Five vacuum gauge controllers need a common front plate in a 19 inch rack to IEC 60297. The space is six units high, 266.7 mm.

The rack's M6 threads are 465 mm apart across, and 6.35 mm in from the upper and lower unit lines. Behind the plate, the rack's strips leave 450 mm clear.

The controllers go in from the front:

- one ion gauge controller, body 170 × 76 mm, 200 deep, 1.8 kg;
- four vacuum gauge controllers, body 180 × 72 mm, 220 deep, 1.7 kg each.

Each has a bezel that is 4 mm wider than its body all round, and spring catches at its sides that grip 3 mm behind the bezel. Together they weigh 8.6 kg and hang from this plate alone. They run on 230 V, and the plate is earthed through its screws alone. It faces the operator in a dry laboratory, and 12 are needed a year.

The catches grip behind a 3 mm plate, which sets the thickness. Aluminium 5052-H32 sheet is light and stiff enough: 8.6 kg centred about 100 mm behind the plate give 8.4 N m, or 33 N shared by the lower two screws, 254 mm below the upper, where the plate is pressed against the strips. The blank is laser-cut, so five openings cost no tooling, and then coated. The seats of the four screw heads are masked and stay bare, since a coat there would break the plate's earth.

The plate is 482.6 × 265.9 mm. That is 0.8 mm less than six units, so neighbouring panels don't bind. Its four 7 mm holes leave the M6 screws some play for alignment.

Each opening is 0.4 mm larger than its controller. The four equal controllers stand in two rows of two, 86 mm apart, which leaves 6 mm between bezels and a 13.6 mm web behind them. The ion gauge controller sits above the left column, with its opening's left edge in line with theirs. That edge is 210 mm from the middle, 15 mm clear of the rack's strip.

The model, in build123d:

```python
"""Gauge panel."""

from build123d import *

UNIT, PANEL_W, PANEL_THICK, RACK_HOLES, RACK_EDGE = 44.45, 482.6, 3, 465, 6.35
INSTRUMENTS = {  # width and height of the cut-out, depth behind the panel
    "Ion gauge controller": (170, 76, 200), "Vacuum gauge controller": (180, 72, 220), "Ion pump controller": (200, 96, 330),
    "Cryopump controller": (196, 156, 300), "Turbo controller": (106, 124, 200), "Temperature controller": (45, 45, 100),
    "Bake controller": (170, 108, 180), "Key switch": (22, 22, 45), "Cabinet fan": (116, 116, 40), "Power meter": (120, 68, 60),
    "Bake timer": (110, 100, 90), "Main isolator": (100, 92, 90), "Blanking cover": (92, 92, 8), "Service socket": (70, 60, 45),
    "Phase lamp": (22, 22, 45),
}
PANEL_LOADS = {  # instruments in each panel: name, x from its middle, z from its lower edge
    "Gauge panel": [("Ion gauge controller", -125, 219), *[("Vacuum gauge controller", x, z) for x in (-120, 110) for z in (47, 133)]],
    "Ion pump panel": [("Ion pump controller", 45, 66), ("Key switch", -165, 55)],
    "Pump panel": [("Cryopump controller", -118, 88), ("Turbo controller", 108, 102)],
    "Temperature panel": [("Temperature controller", -190 + 66 * k, 40) for k in range(6)],
    "Bake panel": [("Bake controller", -130, 68)],
    "Power bay front": [("Cabinet fan", 0, 1805), ("Cabinet fan", 0, 87), ("Power meter", 0, 1650), ("Bake timer", 0, 1078), ("Main isolator", 0, 832),
                        *[("Phase lamp", x, 1548) for x in (-50, 0, 50)], *[("Blanking cover", 0, 325 + 128 * k) for k in range(4)], ("Service socket", 0, 210)],
}
CUT = Mode.SUBTRACT


def discs(d, z0, z1, at=((0, 0),), plane=Plane.XY, bore=0, mode=Mode.ADD):
    """Round bosses or tubes at those points of the plane, from z0 to z1 along its normal."""
    with BuildSketch(plane.offset(z0)) as sketch:
        with Locations(*at):
            Circle(d / 2)
            if bore:
                Circle(bore / 2, mode=CUT)
    extrude(sketch.sketch, z1 - z0, dir=plane.z_dir, mode=mode)


def holes(d, z0, z1, at=((0, 0),), plane=Plane.XY):
    discs(d, z0, z1, at, plane, mode=CUT)


def pads(w, h, z0, z1, r=0, at=((0, 0),), plane=Plane.XY, mode=Mode.ADD):
    """Rectangular pads or pockets with corners of radius r."""
    with BuildSketch(plane.offset(z0)) as sketch:
        with Locations(*at):
            RectangleRounded(w, h, r) if r else Rectangle(w, h)
    extrude(sketch.sketch, z1 - z0, dir=plane.z_dir, mode=mode)


def cut_outs(panel):
    for name, x, z in PANEL_LOADS[panel]:
        w, h, _ = INSTRUMENTS[name]
        pads(w + 0.4, h + 0.4, -5, 5, 0, [(x, z)], Plane.XZ, CUT)


def rack_screws(units, rows=2):
    return [(x, z) for x in (-RACK_HOLES / 2, RACK_HOLES / 2) for z in (RACK_EDGE, units * UNIT - RACK_EDGE)[:rows]]


def rack_face(units, rows=2):
    """A 19 inch front plate: its back on y = 0, its lower unit line on z = 0."""
    pads(PANEL_W, units * UNIT - 0.8, 0, PANEL_THICK, 2, [(0, units * UNIT / 2)], Plane.XZ)
    holes(7, 0, PANEL_THICK, rack_screws(units, rows), Plane.XZ)


units = 6
loads = "Gauge panel"

with BuildPart() as part:
    rack_face(units)
    if loads:
        cut_outs(loads)

result = part.part
```
